A rotary actuator that turns a robot's 2 m camera mast must stand rigidly on the chassis: a push on the mast gives 32 N m of tilt, and a door sill taken at speed an estimated 370 N m fore and aft. From the turning axis and the deck's top, the frame under the deck has M6 threads 111 mm to each side at 50 mm ahead, level and 50 mm behind, two 6 mm pins stand up 8 mm at 80 mm to each side, and the deck has a 112 mm opening; the actuator has an 80 mm pilot 10 mm long and eight M5 threads on a 96 mm circle in its underside, and a 20 mm end-stop post with an M8 thread stands 66 mm ahead. Cable ties' heads on the deck limit the length to 67 mm each way, ahead at 80 mm to each side and behind near the middle, two 31 mm grommets lie 82 mm ahead and 24 mm to each side, and 200 are needed a year.

Any flexing here is multiplied at the mast's top, so the part is one thick plate from frame wall to frame wall: 244 × 128 × 12 mm of 5052, laser-cut and drilled flat. A bent bracket would be lighter but softer.

At the sill's 370 N m, four bolts 100 mm apart fore and aft see about 1,850 N each. Each side of the plate is twisted by 185 N m, some 30 MPa of shear. The thickness also takes the whole 10 mm pilot.

The bore is 80.4 mm. The actuator's screws come from below, where the deck's opening leaves room for their heads. The frame holes are 7.5 mm, because the walls' places scatter. The pins, in 6.5 mm holes, only guide the plate on.

The post stands past the plate's edge, so a small nose of 12 mm radius carries it between the grommets. Its M8 screw is sunk, as it lies over the deck.

CAD program (CadQuery, mm):

```python
"""Swivel base. Takes the actuator's pilot, and its screws from below."""

import math

import cadquery as cq

END_R = 66
END_NOSE = 24
SWIVEL_PILOT = 80
SWIVEL_CIRCLE = 96
SWIVEL_SCREWS = 8
PILOT_PLAY = 0.4
BASE_W = 244
BASE_L = 128
BASE_T = 12
DOWEL_X = 80
DOWEL_HOLE = 6.5
FRAME_BOLT_X = 111
FRAME_BOLT_Y = (-50, 0, 50)
FRAME_HOLE = 7.5  # the distance between the frame walls scatters, and these holes take that up
SIDES = (-1, 1)
CLEAR = {3: 3.4, 4: 4.5, 5: 5.5, 6: 6.6, 8: 9}  # ISO 273 medium
SUNK = 2.24  # ISO 10642 head over its thread

FRAME_BOLTS = [(s * FRAME_BOLT_X, y) for s in SIDES for y in FRAME_BOLT_Y]

# The nose stands out from the front edge of the plate
front = -BASE_L / 2
nose_x = math.sqrt((END_NOSE / 2) ** 2 - (END_R + front) ** 2)
nose = (
    cq.Workplane("XY")
    .moveTo(-nose_x, front)
    .threePointArc((0, -END_R - END_NOSE / 2), (nose_x, front))
    .close()
    .extrude(BASE_T)
)

base = (
    cq.Workplane("XY")
    .rect(BASE_W, BASE_L)
    .extrude(BASE_T)
    .edges("|Z")
    .fillet(10)
    .union(nose)
    .edges("|Z")
    .edges(cq.selectors.BoxSelector((-END_NOSE, front - 1, -1), (END_NOSE, front + 1, BASE_T + 1)))
    .fillet(BASE_T / 2)
)

base = (
    base.faces(">Z")
    .workplane(origin=(0, 0, 0))
    .hole(SWIVEL_PILOT + PILOT_PLAY)
    .polarArray(SWIVEL_CIRCLE / 2, 180 / SWIVEL_SCREWS, 360, SWIVEL_SCREWS)
    .hole(CLEAR[5])
    .rarray(2 * DOWEL_X, 1, 2, 1)
    .hole(DOWEL_HOLE)
    .pushPoints(FRAME_BOLTS)
    .hole(FRAME_HOLE)
)

result = (
    base.faces("<Z")
    .workplane(origin=(0, -END_R, 0))
    .cskHole(CLEAR[8], 2 * SUNK * 4, 90)
)
```
